What stops a box's handle from pulling up out of its lid? This part, one through each of the two legs, 600 a year.

The leg is 2.8 mm thick and 4.5 mm wide and hangs through a mortise in a flat pine lid. The mortise is 2.9 mm long in the direction of your part. A 1.6 mm hole runs through the leg's thickness, along the lid's grain, its upper edge level with the lid's underside. Your part is glued in there after the handle is in place, and bears up against the lid on both sides of the leg.

Each leg lifts with 5.5 N when the full box is carried. Food lies below, so keep it small and free of anything that could taint.

Maple dowel of 1.5 mm leaves 0.1 mm in the hole for glue and only has to be sawn to length.

At 10 mm long it reaches about 3.5 mm under the lid on each side of the mortise. Each side carries 2.75 N at a lever of about 1.8 mm. That is 5 N·mm on a section of 0.33 mm³, or 15 MPa, against about 109 MPa for maple. The pressure on the pine is small too.

Both ends are cut square. The pin goes in from the side under a lid that is still off the box, with the hole in plain view, so it needs no point. It stays bare, as it sits above food.

The part in CadQuery (millimetres):

```python
"""Handle pin."""

import cadquery as cq

PIN_HOLE = 1.6
PIN_L = 10
GLUE_GAP = 0.1

pin = cq.Workplane("XY").circle((PIN_HOLE - GLUE_GAP) / 2).extrude(PIN_L / 2, both=True)

result = pin
```
